Along the flat half of our conveyor a slot stays open between frame rail and floor. Through it a hand could reach the returning belt, and the mouth of the tail pan where the cleats run in. Close it on the far side, down to 8 mm above the floor.

x counts from the belt's bend toward the tail, y from the centre line, z from the floor.

- Rail: underside at z 44, y 260.5 to 274.5, x 28 to 842. Five M4 weld studs with 5.5 mm collars point down at y 266, x 45, 280, 515, 750 and 825.
- Tail pan: starts at x 846. The cover's open end must be more than an arm's reach, 850 mm, before it.
- Belt: edge at y 250, underside at z 38.
- Castor: at x 792, y 266. Wheel 35 mm in diameter; its fork reaches in to y 253. Keep 3 mm round the wheel.
- Knee roller, at the bend: its end shield, 48 mm in diameter, stands still with its centre at x −9, z 65, and reaches out to y 258.

It carries no load beyond knocks. Dry indoor floor, 150 a year.

Reach sets the length. The cover runs from x −10 to 844, so its open end is 856 mm from the pan's mouth.

It is laser-cut and folded from 1.5 mm 5052-H32, which takes a tight bend and needs no coating indoors. The section is a Z, 36 mm high. A 16 mm flange turns outward under the rail, with five 6 mm holes that clear the studs' collars. The upright stands 7 mm from the belt's edge. A 22 mm sole turns inward at the bottom, well under the belt, and stiffens the long lower edge. Before the rail begins there is no flange, and the upright's top slopes from z 41 down to 39, to pass 2 mm under the knee roller's shield.

The castor stands across the line of the upright, so upright and flange are cut right through there. The opening is 41 mm wide at the wheel, for 3 mm of air on each side, and 30 mm at the fork. Only the sole carries on past it: a notch 7 mm deep leaves a strip 15 mm wide, which holds the two lengths together as one piece.

The part in CadQuery (millimetres):

```python
"""Far side cover. Shuts the slot under the flat rail from the knee to the tail pan, so that no hand reaches the pan's mouth. Its sole bridges the castor's notch."""

from math import radians, tan
import cadquery as cq

STUD_HOLE = 6
SHEET = 1.5  # walls, side covers and tail guards; every inside bend radius is one thickness
BELT_Z = 92
WALL_Y, PLATE_IN = 276, 260
PLATE_OUT = WALL_Y - SHEET
PLATE_T = PLATE_OUT - PLATE_IN
MEMBER_X = (40, 830)
RAIL_H, RAIL_END = 48, 12
RAIL_T = 2
RAIL_X = (MEMBER_X[0] - RAIL_END, MEMBER_X[1] + RAIL_END)
TONGUE_T = PLATE_T - RAIL_T
TONGUE_Y = PLATE_IN + TONGUE_T / 2
FLOOR_GAP = 8  # under the side covers and the pan's lip: too low for a finger
SIDE_X, SIDE_Y, SIDE_FLANGE, SIDE_SOLE = (-10, 844), 258.5, 16, 22  # they begin more than 850, an arm's reach, before the pan's lip
SIDE_STUD_X, SIDE_NOSE_DROP = (45, 280, 515, 750, 825), 2
CASTOR_GAP, FORK_NOTCH_W, SOLE_NOTCH = 3, 30, 7  # where a side cover passes the tail castor
TAIL_CASTOR_X = 792
TAIL_CASTOR = (35, 16, BELT_Z - RAIL_H, 6)
CLAMP_R = 2
TAIL_WHEEL = (TAIL_CASTOR_X, TAIL_CASTOR[0] / 2)


def setback(angle, t=SHEET, r=SHEET):
    """From the outside corner of a fold to where its radius starts."""
    return (r + t) * tan(radians(angle / 2))


back, (front, rear), top = setback(90), SIDE_X, BELT_Z - RAIL_H
low, high, edge, wheel, fork = FLOOR_GAP + back, top - back, SIDE_Y - back, TAIL_CASTOR[0] / 2 + CASTOR_GAP, FORK_NOTCH_W / 2
shoulder = TAIL_WHEEL[1] + wheel * tan(radians(45 / 2))
web_in = SIDE_Y - SHEET
lip = web_in + SIDE_FLANGE

# The folded sheet: sole, web and seat
cover = (
    cq.Workplane("YZ", origin=(front, 0, 0))
    .moveTo(SIDE_Y - SIDE_SOLE, FLOOR_GAP)
    .lineTo(edge, FLOOR_GAP)
    .tangentArcPoint((back, back))
    .lineTo(SIDE_Y, high)
    .tangentArcPoint((SHEET, SHEET))
    .lineTo(lip, top - SHEET)
    .lineTo(lip, top)
    .lineTo(web_in + back, top)
    .tangentArcPoint((-back, -back))
    .lineTo(web_in, low)
    .tangentArcPoint((-SHEET, -SHEET))
    .lineTo(SIDE_Y - SIDE_SOLE, FLOOR_GAP + SHEET)
    .close()
    .extrude(rear - front)
)

# The castor's opening through web and seat, and the sloping nose before the rail
openings = (
    cq.Workplane("XZ", origin=(0, edge, 0))
    .polyline([
        (TAIL_CASTOR_X - wheel, 0),
        (TAIL_CASTOR_X - wheel, shoulder),
        (TAIL_CASTOR_X - fork, shoulder + wheel - fork),
        (TAIL_CASTOR_X - fork, BELT_Z),
        (TAIL_CASTOR_X + fork, BELT_Z),
        (TAIL_CASTOR_X + fork, shoulder + wheel - fork),
        (TAIL_CASTOR_X + wheel, shoulder),
        (TAIL_CASTOR_X + wheel, 0),
    ])
    .close()
    .polyline([(front, high - SIDE_NOSE_DROP), (RAIL_X[0], high), (RAIL_X[0], top), (front, top)])
    .close()
    .extrude(-(WALL_Y - edge))
)

# The castor's notch in the sole
notch = (
    cq.Workplane("XY", origin=(TAIL_CASTOR_X, SIDE_Y, FLOOR_GAP))
    .rect(2 * wheel, 2 * SOLE_NOTCH)
    .extrude(SHEET)
    .edges("|Z")
    .fillet(CLAMP_R)
)

studs = (
    cq.Workplane("XY", origin=(0, 0, top))
    .pushPoints([(x, TONGUE_Y) for x in SIDE_STUD_X])
    .circle(STUD_HOLE / 2)
    .extrude(-SHEET)
)

# The free corners of sole and seat are rounded
result = (
    cover.cut(openings)
    .cut(notch)
    .edges("|Z")
    .edges("<Y or >Y")
    .fillet(CLAMP_R)
    .cut(studs)
)
```
